- Holds the left side of a salon chair's leaning back to the rear of the left arm. Left is as seen from the chair's front, so it is the sitter's right.
- Datum: chair's centre plane (x, positive to the left here), the arm's rear face (y, positive rearward) and the arm's underside (z).
- Back: side face at x = 222. M8 threads at y = −49.2, z = 235.4 and at y = −29.3, z = 300.4. It leans 17° to the rear.
- Arm: inner face at x = 230, so there is an 8 mm gap to the back. M8 threads in its rear face at x = 265, z = 220 and 280.
- The screws have button heads 4.4 mm high.
- Load: 280 N rearward, about 65 mm above the middle of the back's screws.
- Visible from behind; wet hands and cleaning.
- 1,500 a year.

The gap decides the thickness. A 4.4 mm screw head and the bracket must share 8 mm, so 3.42 mm sheet just fits. It has to be strong for its thickness, hence S355 steel.

One bend makes an L. One leg reaches forward between arm and back, and the other lies on the arm's rear face. The push acts 41 mm from the arm's screws, so it bends the rear leg by 280 × 41 = 11.5 N m. Across the two 9 mm holes in its 114 mm height, that is 62 MPa. The back's tilt adds about 49 MPa of shear from twist.

The forward leg is 68 mm long at the bottom and 40 mm at the top. This sloping edge roughly follows the leaning back and keeps metal round both holes. The outer corners, which hands can touch, are rounded by 8 mm.

It is laser-cut, folded and powder-coated black.

The model, in CadQuery:

```python
"""Left bracket, as seen from the chair's front. Here x is positive to the right, against the brief, so the finished part lies at negative x."""

import cadquery as cq

PLATE_T = 6.35
SKIN_T = 0.61
FOOT_H = 8
BASE_TOP = FOOT_H + PLATE_T + SKIN_T
RAISED = 97
RAM_L = 348
THRUST_T = 1.5
RAM_FLOOR = 27
RAM_LOW = RAM_FLOOR + THRUST_T
SEAT_WIDTH = 460
ARM_WIDTH, ARM_DEPTH = 70, 450
BACK_WIDTH, BACK_DEPTH = 444, 68
VINYL = 1
INSET = 2 * VINYL
ARM_Y = -48
ARM_DROP = 9
BACK_Y = 105
BACK_RISE = 179
BACK_LEAN = 17
ARM_X = (SEAT_WIDTH + ARM_WIDTH) / 2
TIMBER_W = 40
CLOTH_T = 0.5
BACK_FRAME_T = 30
BACK_BOARD_T = 9
BACK_CORE_Y = BACK_DEPTH / 2 - INSET - BACK_BOARD_T - BACK_FRAME_T / 2
REAR_BOLT_Z = (220, 280)
SIDE_BOLT_Z = (52, 120)
SHEET_T = 3.42
SHEET_BEND = 6.5
SHEET_CORNER = 8
BOLT_HOLE_D = 9
SOCKET_GAP = 4
BRACKET_Z, BRACKET_REACH, BRACKET_TOE = (204, 318), (68, 40), 283
RAM_Z = RAM_LOW + RAISED
SEAT_PLATE_Z = BASE_TOP + RAM_Z + RAM_L + SOCKET_GAP
DECK_Z = SEAT_PLATE_Z + SHEET_T + CLOTH_T
SEAT_Z = DECK_Z - TIMBER_W - INSET
ARM_Z = SEAT_Z - ARM_DROP
AT_BACK = cq.Location((0, BACK_Y, SEAT_Z + BACK_RISE), (1, 0, 0), -BACK_LEAN)
AT_BRACKETS = cq.Location((0, ARM_Y + ARM_DEPTH / 2, ARM_Z))
BRACKET_HOLES = [
    (AT_BRACKETS.inverse * AT_BACK * cq.Location((0, BACK_CORE_Y, z))).toTuple()[0][1:]
    for z in SIDE_BOLT_Z
]


def make_right_bracket():
    low, high = BRACKET_Z
    side = BACK_WIDTH / 2
    outer = SHEET_BEND + SHEET_T
    sheet = (
        cq.Workplane("XY", origin=(0, 0, low))
        .moveTo(side, -BRACKET_REACH[0])
        .lineTo(side, SHEET_T - outer)
        .tangentArcPoint((side + outer, SHEET_T), relative=False)
        .lineTo(BRACKET_TOE, SHEET_T)
        .lineTo(BRACKET_TOE, 0)
        .lineTo(side + outer, 0)
        .tangentArcPoint((side + SHEET_T, SHEET_T - outer), relative=False)
        .lineTo(side + SHEET_T, -BRACKET_REACH[0])
        .close()
        .extrude(high - low)
        .edges("|Y and >X")
        .fillet(SHEET_CORNER)
    )
    slope = (
        cq.Workplane("YZ")
        .polyline([(-BRACKET_REACH[0], low), (-BRACKET_REACH[1], high), (-BRACKET_REACH[0], high)])
        .close()
        .extrude(BRACKET_TOE)
    )
    side_holes = (
        cq.Workplane("YZ")
        .pushPoints(BRACKET_HOLES)
        .circle(BOLT_HOLE_D / 2)
        .extrude(BRACKET_TOE)
    )
    rear_holes = (
        cq.Workplane("XZ")
        .pushPoints([(ARM_X, z) for z in REAR_BOLT_Z])
        .circle(BOLT_HOLE_D / 2)
        .extrude(2 * SHEET_T, both=True)
    )
    return sheet.cut(slope).cut(side_holes).cut(rear_holes)


result = make_right_bracket().mirror("YZ")
```
